Turning a regulator's knob clockwise must drive a captive nut down by up to 12.5 mm in ten turns and load the setting spring to 560 N; this part links the two, with at most 1 N m from the hand. Heights count from the lower face of a thrust washer (Ø8.4 bore, Ø16): the nut's travel lies between 2 and 25.5 mm below and needs a stop at each end, the bonnet has a Ø8.2 hole from 1.6 to 5 mm above, and the knob's hexagon socket, 6.8 mm across flats, stands at 14.7 to 19.7 mm and rises 3 mm to a stop. A 2 mm lock plate with a 6.6 mm slot must grip the part at 10 to 12 mm, a cap closes the room at 25.5 mm, and 20,000 are needed yearly for greased, dry service.

Clockwise has to mean more pressure, so the M8 × 1.25 thread is left-hand: the nut, which can't turn, then runs down. Ten turns give 12.5 mm.

A Ø14 collar, 2 mm thick, pushes on the washer and stops the nut at the top. Cold heading forms it from thin wire; turned from Ø14 bar, about two thirds of the steel would become chips. The thread is rolled, the grooves follow, and 5 µm of zinc protects the steel.

The screw enters the bonnet from below, so everything above the collar passes a Ø8.2 hole. The hexagon is 6.5 mm across flats, 7.5 mm over its corners, and long enough to drive the knob in both positions.

Three grooves remain: one below for the nut's stop ring, one above the hexagon for the knob's, and one of Ø6.4, 3 mm wide, for the lock plate. The last carries the knob's torque: 16 × 1,000 / (π × 6.4³) = 19 MPa. The thread's core, Ø6.5, carries 560 / 33 = 17 MPa.

The model, in CadQuery:

```python
"""Adjusting screw."""

import cadquery as cq

KNOB_Z = 47.5
KNOB_H = 39
KNOB_PULL = 3
TUNNEL_Z = 30.3
TUNNEL_H = 5
SLIDE_H = 4.5
SLIDE_WEB = 2
LOCK_GROOVE = 6.4
BONNET_ROOF = 67.2
SCREW_D = 8
SCREW_PITCH = 1.25
SCREW_HEX = 6.5
TURNS = 10
WASHER_Z = BONNET_ROOF - 1.6
NUT_Z = WASHER_Z - 6
NUT_SPIGOT = 7
NUT_TRAVEL = TURNS * SCREW_PITCH
CLIP_Z = NUT_Z - NUT_SPIGOT - NUT_TRAVEL - 0.7


def ring(bore, outside, z0, z1):
    return cq.Workplane("XY", origin=(0, 0, z0)).circle(outside / 2).circle(bore / 2).extrude(z1 - z0)


HUB_Z = TUNNEL_Z + TUNNEL_H / 2
HUB_TOP = KNOB_H - 1.2
HEX_FROM, HEX_TO = KNOB_Z + HUB_Z - 0.5 - WASHER_Z, KNOB_Z + HUB_TOP + KNOB_PULL - WASHER_Z
SCREW_TIP, SCREW_TOP, SCREW_END_D = CLIP_Z - 1.8 - WASHER_Z, HEX_TO + 1.8, 6.2
SLIDE_Z = TUNNEL_Z - SLIDE_H / 2
SCREW_GROOVES = [(6, CLIP_Z - WASHER_Z - 0.05, 0.75), (5, HEX_TO, 0.75), (LOCK_GROOVE, KNOB_Z + SLIDE_Z - 0.5 - WASHER_Z, SLIDE_WEB + 1)]

r = SCREW_D / 2
screw = (
    cq.Workplane("XZ")
    .polyline([(0, SCREW_TIP), (r - 0.7, SCREW_TIP), (r, SCREW_TIP + 0.7), (r, -2), (7, -2), (7, 0), (r, 0), (r, HEX_FROM), (0, HEX_FROM)])
    .close()
    .revolve(360, (0, 0, 0), (0, 1, 0))
    .edges("%CIRCLE")
    .edges(cq.selectors.RadiusNthSelector(-1))
    .fillet(0.4)
)
screw = screw.union(
    cq.Workplane("XY", origin=(0, 0, HEX_FROM))
    .polygon(6, SCREW_HEX, circumscribed=True)
    .extrude(HEX_TO - HEX_FROM)
    .rotate((0, 0, 0), (0, 0, 1), 30)
)
screw = screw.union(
    cq.Workplane("XY", origin=(0, 0, HEX_TO)).circle(SCREW_END_D / 2).extrude(SCREW_TOP - HEX_TO)
)
for root, z, width in SCREW_GROOVES:
    screw = screw.cut(ring(root, 10, z, z + width))

result = screw
```
